We need a way to take the end play out of a small worm, and to close its bore, at the tip of a robot's boom.

Datum: the worm's axis and the block's flat front face. The bore has an M24 x 1.5 thread 9.5 mm deep and goes on at 22.5 mm to a depth of 12 mm, then at the bearing's 22 mm. The worm's front bearing, 22 mm outside, ends 13 mm behind the face, flush with the worm's end. Only its outer ring may be touched; the inner one is 12 mm across.

A clutch on the worm wheel slips at 32 N m at most, on 21 mm radius, so the thrust is up to 1.5 kN. The setting must last through knocks and rain.

The tilt axis lies 44 mm behind the face and 30 mm to one side of the worm. A body swings round it at 66 mm; stay inside that. The block's edge is 15 mm from the worm's axis on the far side. Twenty a year.

A screwed plug sets the play steplessly, where shims would mean opening the bore again for each try. It is turned from 6061 bar, threaded and parted off.

The nose is 21.5 mm across and 14.1 mm long under the head, and reaches the bearing while the head still stands 1.1 mm off the block. So the plug stops on the bearing and not on the face, even at the worst sizes: to ISO 2768-m the block's bore (75 ± 0.3), the worm between its bearings (48 ± 0.3), the nose (± 0.2) and two bearings (each up to 0.12 narrow) can take up 1.04 mm. With a gap of only 0.5 mm, the head could land on the face with 0.54 mm of play left. A recess of 17 mm, 2 mm deep, keeps the nose off the inner ring and the worm.

The thread is 7 mm long. With 1.5 kN its shear stress is only a few MPa, so aluminium is enough. Thread locker holds the setting and seals the thread.

The swinging body rules out the usual 36 mm hexagon; a low one of 22 mm would fit, but has to be milled. The head is a disc, 26 mm across and 4 mm high, whose corner comes to 64.6 mm from the tilt axis, and to 65.2 mm where the same tolerances push the plug outward, still inside the 66. Two 3.4 mm holes, 3 mm deep, take a pin spanner.

The model, in FreeCAD:

```python
"""Worm plug. Screwed in until the worm has no end play, and left there with thread locker.

The head's underside lies on z = 0, 1.1 mm in front of the block's face; z runs along the worm's axis, out of the block.
"""

import math

import FreeCAD as App
import Part
from FreeCAD import Vector

LEAD_IN = 0.5
BEARINGS = {"6004": (20, 42, 12), "7200": (10, 30, 9), "6901": (12, 24, 6), "727": (7, 22, 7)}  # ISO 15
TILT_SEATS = (-24, 24)
TIP_FRONT = 44
PLUG_THREAD = 24
PLUG_DEEP = 9.5
PLUG_D = 26
PLUG_H = 4
PLUG_GAP = 1.1  # general tolerances can take up 1.04 of it


def ring(diameter, count, start=0):
    angles = [math.radians(start + 360 * k / count) for k in range(count)]
    return [(diameter / 2 * math.cos(a), diameter / 2 * math.sin(a)) for a in angles]


def section(corners):
    """The half section (radius, z) of a round piece, ready to revolve about z."""
    points = [Vector(r, 0, z) for r, z in corners]
    return Part.Face(Part.makePolygon(points + points[:1]))


def stepped(start, steps, edge=LEAD_IN):
    """The outside (radius, z) of a shaft from (diameter, end) steps, each outer corner chamfered unless a third number says otherwise."""
    points, sizes = [], [0, *[step[0] for step in steps], 0]
    for k, (d, end, *own) in enumerate(steps):
        low, high = [min(own[0] if own else edge, max(d - other, 0) / 4 if d - other > 0.5 else 0) for other in (sizes[k], sizes[k + 2])]
        points += [(d / 2 - low, start), (d / 2, start + low), (d / 2, end - high), (d / 2 - high, end)]
        start = end
    return list(dict.fromkeys(points))


def bore(diameter, depth, top):
    return Part.makeCylinder(diameter / 2, depth, top - Vector(0, 0, depth))


PLUG_NOSE = TILT_SEATS[1] + BEARINGS["727"][2] - TIP_FRONT - PLUG_GAP

steps = [(21.5, -PLUG_DEEP + 0.5), (PLUG_THREAD, -2, 1), (21.5, 0), (PLUG_D, PLUG_H, 1)]
profile = section([(0, PLUG_NOSE + 2), (8.5, PLUG_NOSE + 2), (8.5, PLUG_NOSE), *stepped(PLUG_NOSE, steps), (0, PLUG_H)])
plug = profile.revolve(Vector(0, 0, 0), Vector(0, 0, 1), 360)
for x, y in ring(18, 2):
    plug = plug.cut(bore(3.4, PLUG_H - 1, Vector(x, y, PLUG_H)))  # for a pin spanner

result = plug
Part.show(result)
```
